In a wheel's hub motor, this gear passes the rotor's torque to three planets. The rotor shaft is a hollow aluminium one that turns round a fixed 15 mm axle.

Distances run along the axle from a shoulder inside the shaft:
- The shaft's bore is 20.00 mm from 0 to 14, then opens to 21 and ends at 24.
- The planets have 36 teeth, module 1, pressure angle 20 degrees. They are centred 30 mm from the axle, and their teeth lie from 25.7 to 35.1.
- The planet carrier's face is at 35.8 and turns at another speed.
- Peak torque is 5.7 N m, either way, at up to 380 rpm.
- It runs in grease. The shaft may warm by 80 K.
- Ten a year.

The centre distance sets the teeth: 2 x 30 - 36 = 24 at module 1. At peak the tooth force is 5.7 / 0.012 = 475 N, normally shared by three planets. Even if one took it all, the tooth root would see about 150 MPa, so hardened 42CrMo4 has plenty in hand.

The teeth are 10 mm wide, from 25.4 to 35.4, and overlap the planets by 0.3 mm at each end. That leaves 0.4 mm to the carrier.

Gear and shank are one piece. The shank is 20.07 mm, below the 21.5 mm root circle, so the hob runs out freely. Its 0.07 mm press fit needs no key. Aluminium grows more than steel, but 80 K takes only 20 x 80 x 11e-6 = 0.018 mm of that grip. A 15.6 mm bore clears the fixed axle by 0.3 mm all round.

The part in build123d (millimetres):

```python
"""Sun gear. z runs along the axle, toward the carrier; the shoulder inside the shaft, where the brief's distances start, lies at z = 62."""

import math
from build123d import *

SUN_GRIP = 0.07
ROTOR_BORE = 15.6
MODULE = 1
SUN_TEETH = 24
GEAR_START, GEAR_W, BACKLASH = 87.4, 10, 0.08
SUN_SHANK = 20
SUN_START = 62


def polar(r, angle):
    return r * math.cos(math.radians(angle)), r * math.sin(math.radians(angle))


def contour(corners):
    """A turned piece's half section as (radius, z), from corners (diameter, z) or (diameter, z, chamfer)."""
    spots, out = [Vector(c[0] / 2, c[1]) for c in corners], []
    for k, corner in enumerate(corners):
        here = spots[k]
        if len(corner) == 2:
            out.append(here)
        else:
            out += [here + (spots[n % len(spots)] - here).normalized() * corner[2] for n in (k - 1, k + 1)]
    return [(p.X, p.Y) for p in out]


def half_section(corners):
    with BuildSketch(Plane.XZ) as sketch:
        with BuildLine():
            Polyline(*contour(corners), close=True)
        make_face()
    return sketch.sketch


def tooth(module, teeth, shift, backlash, tip, root):
    """Half an involute tooth from root to tip, as (radius, degrees from its middle); pressure angle 20."""
    pitch, pressure = module * teeth / 2, math.radians(20)
    base = pitch * math.cos(pressure)
    half = (math.pi / 2 + 2 * shift * math.tan(pressure) - backlash / module) / teeth + math.tan(pressure) - pressure
    low, high = pitch + (shift - root) * module, pitch + (shift + tip) * module
    start = max(low, base)
    flank = [(r, math.degrees(half - math.tan(math.acos(base / r)) + math.acos(base / r))) for r in (start, start + 0.4 * (high - start), high)]
    return [(low, flank[0][1])] * (low < base) + flank


def gear_outline(module, teeth, z, shift=0, backlash=BACKLASH, tip=1, root=1.25, first=0):
    """A spur gear's outline at height z, with a tooth at the angle first."""
    half, step = tooth(module, teeth, shift, backlash, tip, root), 360 / teeth
    with BuildSketch(Plane.XY.offset(z)) as sketch:
        with BuildLine():
            for k in range(teeth):
                middle = first + k * step
                for side in (-1, 1):
                    flank = [polar(r, middle + side * a) for r, a in half]
                    ThreePointArc(*flank[-3:])
                    if len(flank) == 4:
                        Line(*flank[:2])
                ThreePointArc(*[polar(half[-1][0], middle + side * half[-1][1]) for side in (-1, 0, 1)])
                ThreePointArc(*[polar(half[0][0], middle + a) for a in (half[0][1], step / 2, step - half[0][1])])
        make_face()
    return sketch.sketch


GEAR_END, SUN_D = GEAR_START + GEAR_W, MODULE * (SUN_TEETH + 2)
SUN_SECTION = [(ROTOR_BORE, SUN_START, 0.3), (SUN_SHANK + SUN_GRIP, SUN_START, 0.5), (SUN_SHANK + SUN_GRIP, GEAR_START), (SUN_D, GEAR_START), (SUN_D, GEAR_END),
               (ROTOR_BORE, GEAR_END, 0.3)]

with BuildPart() as sun:
    extrude(gear_outline(MODULE, SUN_TEETH, GEAR_START), GEAR_W, dir=(0, 0, 1))
    with Locations((0, 0, GEAR_END)):
        Hole(SUN_SHANK / 2 - 0.5)
    revolve(half_section([*SUN_SECTION[:2], (SUN_SHANK + SUN_GRIP, GEAR_END), SUN_SECTION[-1]]), Axis.Z)

result = sun.part
```
